We need 20,000 a year of the small lower knob that moves a microscope slide sideways. It hangs from a steel axle which comes down out of a fixed post; measure downward from the post's end. A wave washer, 3.2 x 7 mm, fills the first 0.5 mm and pushes the knob down with 15 N. The axle is 3 mm thick as far as 0.5 mm, then has a knurled 2.5 mm end down to 9.7 mm. A larger knob surrounds the post; its mouth is 21 mm wide, its outside 26 mm, and its rim ends at 6.5 mm. With the stage at its lowest, the hand rest below comes up to 24.5 mm. Normal turning takes 30 N mm, a hard twist 200 N mm. It is wiped with ethanol.

The knob has to reach up inside its larger neighbour and still offer a grip below it. So a 7 mm stem rises through the 21 mm mouth to meet the washer, while the gripped skirt starts at 7.2 mm, 0.7 mm clear of the other rim. The whole ends at 22.5 mm, 2 mm above the hand rest at its highest.

The skirt is 22.5 mm across, smaller than its neighbour, so fingers can tell the two apart. It has 18 flutes, 0.7 mm deep.

The bore is 2.47 mm and presses on to the axle's whole 9.2 mm knurled end, up to its shoulder. It then runs on, tapering to 2.2 mm, so the stem isn't a thick solid lump that would sink as it cools. A ring-shaped hollow between stem and skirt keeps the skirt's wall near 1.8 mm under the flutes. It is moulded in ABS, parting at the skirt's rim.

The model, in build123d:

```python
"""X knob. z points up, and the post's end is at z = 84.5: the brief's depths count down from there."""

from math import cos, radians, sin, tan
from build123d import *

def tand(angle):
    return tan(radians(angle))


def polar(r, angle, *z):
    return (r * cos(radians(angle)), r * sin(radians(angle)), *z)


PRESS = 0.03  # the bore is this much smaller than the axle's end, which is knurled on the lathe
STEP_DOWN = 0.5  # a knurled seat is this much thinner than its journal: it passes the bearing, and its shoulder ends the pressing
ADD = Mode.ADD
CUT = Mode.SUBTRACT


def outline(corners):
    """A sketch through corners (u, v) or (u, v, radius)."""
    clockwise = sum((b[0] - a[0]) * (b[1] + a[1]) for a, b in zip(corners, [*corners[1:], corners[0]])) > 0
    with BuildSketch() as sketch:
        Polygon(*[c[:2] for c in corners[::-1 if clockwise else 1]], align=None)
        for u, v, *r in corners:
            if r and r[0]:
                fillet(sketch.vertices().sort_by_distance((u, v, 0))[0], r[0])
    return sketch.face()


def section(profile, on):
    """Corners (diameter, z) or (diameter, z, radius), as a sketch beside the plane's normal."""
    return on.location * Plane.XZ.location * outline([(d / 2, *rest) for d, *rest in profile])


def turned(*profile, on=Plane.XY, mode=ADD):
    revolve(section(profile, on), Axis(on.origin, on.z_dir), mode=mode)


def boss(spots, d, start, end, draft=0, on=Plane.XY, mode=ADD):
    """Round bosses or cored holes of diameter d at start, which narrow by draft toward end."""
    pin = Solid.revolve(section([(0, start), (d, start), (d - 2 * abs(end - start) * tand(draft), end), (0, end)], Plane.XY), 360, Axis.Z)
    add([on.location * Pos(u, v) * pin for u, v in spots], mode=mode)


def fluted(d0, d1, start, end, ribs, depth):
    """A ribbed knob that tapers from d0 at start to d1 at end."""
    def star(d, z):
        steps = ((-0.32, depth), (-0.22, 0), (0.22, 0), (0.32, depth))
        return Pos(0, 0, z) * outline([polar(d / 2 - drop * d / d0, (k + s) * 360 / ribs) for k in range(ribs) for s, drop in steps])
    loft([star(d0, start), star(d1, end)], ruled=True)


PIN_SEAT = 3 - STEP_DOWN

with BuildPart() as knob:
    fluted(22.5, 21.7, 77.3, 63, 18, 0.7)
    turned((0, 63.5), (20.2, 63.5), (19.6, 62), (0, 62))
    turned((7.3, 64), (16.8, 64), (17.6, 77.3), (7, 77.3), mode=CUT)
    boss([(0, 0)], 7, 77.3, 84, 0.7)
    turned((0, 84), (PIN_SEAT - PRESS, 84), (PIN_SEAT - PRESS, 74.5), (2.2, 64), (0, 64), mode=CUT)

result = knob.part
```
